- The link between a robot's elbow and its wrist fork. It rolls with the wrist; cables and air tubes run through it.
- Datum: its roll axis; x is measured forward from the elbow axis, in mm.
- Rear, x 103: a flange with a 78 spigot 3 long, four M5 threads at ±42 by ±42 and a 5 mm dowel 51 above the axis.
- Front, x 418: the fork, with a 60 spigot 4 long, four M5 screws at ±47 sideways by ±20 up, and a 5 mm dowel hole 45 above. A cable-tie plate on the spigot's end, at most 29.5 from the axis, reaches 7.7 into the forearm with its screw heads.
- Near the elbow it rolls between walls 66 from the axis.
- Below: a cable hatch, 84 × 46, centred at x 164 on a face 58 down, with four M3.
- On top: two pairs of M4 for valves, 34 apart, at x 186 and 397, 56 up.
- Bending: 204 N m at most. Every gram loads the elbow.
- 600 a year.

Weight out here costs elbow torque, so I want a thin closed tube with thick ends. Sand-cast A356 with a core makes that in one piece, with 4.5 mm walls.

The section is round with four flats. It starts at 65 mm radius, which just rolls between the walls, narrows to 50 mm at x 330 and swells again to meet the fork. At the waist the full 204 N m gives 204,000 / 31,200 mm³ = 6.5 MPa, so the wall is set by casting rather than strength.

The rear end is a 10 mm flange. Four flutes in the corners let its M5 screws be laid in from the side, and the core steps inward there to keep a wall behind them, 4 mm at its thinnest. The front end is thick enough for M5 threads 11 mm deep.

Recesses of 78 and 60 mm centre the two neighbours, and a dowel at each end sets the angle. The hatch seat and the valve pads are cast proud and milled flat.

CAD program (CadQuery, mm):

```python
"""Forearm. The origin is on the roll axis, over the elbow axis; forward is -x and up is +z."""

import math
import cadquery as cq

DRAFT, STOCK = 1, 2  # castings: draft from the parting at y = 0, and stock on machined faces
LEAD = 0.5  # lead-in chamfer of bores and spigots
CLEARANCE = {3: 3.4, 4: 4.5, 5: 5.5, 6: 6.6, 8: 9, 12: 13.5}
ROOT_TO = -103
ROOT_SPIGOT = 78
ROOT_SCREWS = 42
ROOT_FLUTE = 35
ROOT_FLANGE = 10
FOREARM_END, FOREARM_WALL, FOREARM_PILOT, FOREARM_SEAT = -418, 4.5, 60, 8
FOREARM_ROWS = [(-96, 65, 59), (-150, 62, 56), (-220, 57.5, 52), (-290, 52, 47.5), (-330, 50, 45.5), (-360, 52, 47.5), (-390, 58, 53), (-425, 65, 58)]  # x, radius, half across the flats
FOREARM_PADS, HATCH = ((-186, 56), (-397, 56)), (-164, 84, 46, -58)  # x and top; middle, long, wide, its face
COLLAR_SCREWS = (47, 20)


def corners(a, b, about=(0, 0)):
    return [(about[0] + i * a, about[1] + j * b) for i in (-1, 1) for j in (-1, 1)]


def block(x0, x1, y0, y1, z0, z1):
    return cq.Workplane("XY", origin=(x0, y0, z0)).box(x1 - x0, y1 - y0, z1 - z0, centered=False)


def under_curve(plane, points, floor=0):
    """The area between a smooth curve and the line y = floor."""
    return plane.spline(points).lineTo(points[-1][0], floor).lineTo(points[0][0], floor).close()


def drafted(x0, x1, z0, z1, half):
    """A side view, drawn out to both sides of the parting with the foundry's draft."""
    return (
        cq.Workplane("XZ")
        .moveTo((x0 + x1) / 2, (z0 + z1) / 2)
        .rect(x1 - x0, z1 - z0)
        .extrude(half, both=True, taper=DRAFT)
    )


def seat(at, out, d, deep):
    """A bore with its lead-in."""
    section = [(8, 0), (8, d / 2 + LEAD), (0, d / 2 + LEAD), (-LEAD, d / 2), (-deep, d / 2), (-deep, 0)]
    return (
        cq.Workplane("XZ")
        .polyline([(at + out * h, r) for h, r in section])
        .close()
        .revolve(360, (0, 0, 0), (1, 0, 0))
    )


ROOT_SPOTS, ROOT_DOWEL = corners(ROOT_SCREWS, ROOT_SCREWS), [(0, 51)]
COLLAR_SPOTS, COLLAR_DOWEL = corners(*COLLAR_SCREWS), [(0, 45)]
HATCH_SPOTS = corners(HATCH[1] / 2 - 5, HATCH[2] / 2 - 5, (HATCH[0], 0))
# plane, its origin, spots, diameter, depth along the plane's normal
FOREARM_HOLES = {
    "root": ("YZ", (ROOT_TO, 0, 0), ROOT_SPOTS, CLEARANCE[5], -ROOT_FLANGE - 0.5),
    "root dowel": ("YZ", (ROOT_TO, 0, 0), ROOT_DOWEL, 5, -7),
    "fork": ("YZ", (FOREARM_END, 0, 0), COLLAR_SPOTS, 5, 11),
    "fork dowel": ("YZ", (FOREARM_END, 0, 0), COLLAR_DOWEL, 5, 8),
    "hatch": ("XY", (0, 0, HATCH[3]), HATCH_SPOTS, 3, 12.5),
    **{f"pad {k + 1}": ("XY", (0, 0, top), [(x, -17), (x, 17)], 4, -6.5) for k, (x, top) in enumerate(FOREARM_PADS)},
}


def forearm_waist(wall):
    flats = [(x, half - wall) for x, _, half in FOREARM_ROWS]
    waist = under_curve(cq.Workplane("XZ"), [(x, r - wall) for x, r, _ in FOREARM_ROWS]).revolve(360, (0, 0, 0), (1, 0, 0))
    for up, side in corners(1, 1):  # top and bottom flats are crowned by the draft; the side flats are square to the pull
        beyond = under_curve(cq.Workplane("XZ"), [(x, up * (h + 0.3)) for x, h in flats], up * 90)
        pull = cq.Vector(0, side * 70, -up * 70 * math.tan(math.radians(DRAFT)))
        waist = waist.cut(cq.Workplane(obj=cq.Solid.extrudeLinear(beyond.val(), [], pull)))
    for side in (-1, 1):
        beyond = under_curve(cq.Workplane("XY", origin=(0, 0, -90)), [(x, side * (h - 1)) for x, h in flats], side * 90)
        waist = waist.cut(beyond.extrude(180))
    return waist


def forearm_body():
    body = forearm_waist(0)
    for x, top in FOREARM_PADS:
        body = body.union(drafted(x - 6, x + 6, 40, top + STOCK, 25))
    middle, long, wide, face = HATCH
    return body.union(drafted(middle - long / 2 - 1, middle + long / 2 + 1, face - STOCK, -40, wide / 2 + 1))


def forearm_room():
    """What the cores leave open."""
    room = forearm_waist(FOREARM_WALL).intersect(block(FOREARM_END + 13, ROOT_TO - ROOT_FLANGE, -90, 90, -90, 90))
    inner = ROOT_FLUTE - 4
    room = room.cut(
        cq.Workplane("YZ", origin=(-335, 0, 0))
        .pushPoints(corners((inner + 90) / 2, (inner + 90) / 2))
        .rect(90 - inner, 90 - inner)
        .extrude(ROOT_TO + 335)
    )
    for x, _ in FOREARM_PADS:
        room = room.cut(block(x - 5, x + 5, -23, 23, 47, 70))
    root_bore = cq.Workplane("YZ", origin=(ROOT_TO - ROOT_FLANGE - 2, 0, 0)).circle(ROOT_SPIGOT / 2 - STOCK).extrude(ROOT_FLANGE + 32)
    fork_bore = cq.Workplane("YZ", origin=(FOREARM_END - 30, 0, 0)).circle(FOREARM_PILOT / 2 - STOCK).extrude(45)
    middle, long, wide, face = HATCH
    hatch_opening = (
        cq.Workplane("XY", origin=(middle, 0, face - 22))
        .rect(long - 20, wide - 18)
        .extrude(-30 - (face - 22))
        .edges("|Z")
        .fillet(8)
    )
    return room.union(root_bore).union(fork_bore).union(hatch_opening)


def forearm_flutes():
    flute = (
        cq.Workplane("XZ", origin=(0, 90, 0))
        .polyline([(ROOT_TO - ROOT_FLANGE, ROOT_FLUTE), (ROOT_TO - ROOT_FLANGE, 90), (-335, 90), (-335, ROOT_FLUTE + 2)])
        .close()
        .extrude(90 - (ROOT_FLUTE + 1))
        .edges("|Y")
        .edges(">X")
        .edges("<Z")
        .fillet(3)
    )
    return flute.mirror("XZ", union=True).mirror("XY", union=True)


def make_forearm():
    forearm = forearm_body().cut(forearm_room())
    forearm = forearm.intersect(block(FOREARM_END, ROOT_TO, -90, 90, HATCH[3], 90))
    forearm = forearm.cut(seat(ROOT_TO, 1, ROOT_SPIGOT, 5))
    forearm = forearm.cut(seat(FOREARM_END, -1, FOREARM_PILOT, FOREARM_SEAT))
    forearm = forearm.cut(forearm_flutes())
    for x, top in FOREARM_PADS:
        forearm = forearm.cut(block(x - 8, x + 8, -30, 30, top, 80))
    for plane, origin, spots, d, deep in FOREARM_HOLES.values():
        forearm = forearm.cut(cq.Workplane(plane, origin=origin).pushPoints(spots).circle(d / 2).extrude(deep))
    return forearm


result = make_forearm()
```
